A drone's 25 mm frame tubes lie in open saddles whose faces end 0.5 mm below the tube's axis, with M3 threads 16.5 mm to either side of it. We need the piece that closes over the tube and grips it, and that also carries a flat cover plate 15 mm above the axis, held by M3 screws 9 mm to either side that reach 4.1 mm below the plate. The plate must come off with the tube still gripped. Landing puts up to 1,560 N across a closed clamp, and 4,320 pieces are needed yearly.

Two jobs have to stay apart: gripping the tube and holding the plate. The cap therefore has two levels. Its outer shoulders, 12.5 mm above the axis, take the gripping screws in 3.4 mm holes. Its 24 mm wide crown, at 15 mm, carries the plate on two M3 threads.

An M3 button head is 1.65 mm high, so on the shoulder it ends 0.85 mm below the plate. The plate lifts away and the grip stays. The inner corner of each shoulder has a 1.6 mm radius for the cutter, which the 5.7 mm head just clears.

The crown's threads run through into the seat. A screw that reaches 4.1 mm in stops 0.9 mm short of the tube.

The seat is 25 mm across and ends 0.5 mm above the axis, which leaves 1 mm to close on. All of this is one profile, so the piece is milled from 6061 flat bar, 7 mm thick, then drilled and tapped in a jig.

The model, in CadQuery:

```python
"""Clamp cap. Two screws on its shoulders draw it onto the tube. The upper plate is screwed to its crown, and comes off with the tube still clamped."""

import math

import cadquery as cq

CLEAR = {2: 2.4, 2.5: 2.9, 3: 3.4, 4: 4.5, 5: 5.5}
TUBE_D = 25
CLAMP_W, CLAMP_H, CLAMP_T, CLAMP_GAP, CLAMP_SCREWS = 40, 15, 7, 1, 33  # its height is from the bore's axis
CROWN_W, CROWN_SCREWS, SHOULDER_H, SHOULDER_R = 24, 18, 12.5, 1.6  # of a clamp's cap
LEAD = 0.5  # leads the tube in

CLAMP_Y, CROWN_Y = (CLAMP_SCREWS / 2, -CLAMP_SCREWS / 2), (CROWN_SCREWS / 2, -CROWN_SCREWS / 2)

tube_r, bottom = TUBE_D / 2, CLAMP_GAP / 2
lead_y = math.sqrt(tube_r**2 - bottom**2) + LEAD
lead_angle = math.asin(bottom / tube_r) + LEAD / tube_r
arc_y, arc_z = tube_r * math.cos(lead_angle), tube_r * math.sin(lead_angle)

cap = (
    cq.Workplane("YZ")
    .moveTo(arc_y, arc_z)
    .lineTo(lead_y, bottom)
    .lineTo(CLAMP_W / 2, bottom)
    .lineTo(CLAMP_W / 2, SHOULDER_H)
    .lineTo(CROWN_W / 2, SHOULDER_H)
    .lineTo(CROWN_W / 2, CLAMP_H)
    .lineTo(-CROWN_W / 2, CLAMP_H)
    .lineTo(-CROWN_W / 2, SHOULDER_H)
    .lineTo(-CLAMP_W / 2, SHOULDER_H)
    .lineTo(-CLAMP_W / 2, bottom)
    .lineTo(-lead_y, bottom)
    .lineTo(-arc_y, arc_z)
    .threePointArc((0, tube_r), (arc_y, arc_z))
    .close()
    .extrude(CLAMP_T / 2, both=True)
)

# where the shoulders meet the crown
cap = (
    cap.edges("|X")
    .filter(
        lambda e: abs(abs(e.Center().y) - CROWN_W / 2) < 0.01
        and abs(e.Center().z - SHOULDER_H) < 0.01
    )
    .fillet(SHOULDER_R)
)

clamp_holes = (
    cq.Workplane("XY", origin=(0, 0, CLAMP_H))
    .pushPoints([(0, y) for y in CLAMP_Y])
    .circle(CLEAR[3] / 2)
    .extrude(-CLAMP_H)
)
crown_holes = (
    cq.Workplane("XY", origin=(0, 0, CLAMP_H))
    .pushPoints([(0, y) for y in CROWN_Y])
    .circle(3 / 2)
    .extrude(-CLAMP_H)
)

result = cap.cut(clamp_holes).cut(crown_holes)
```
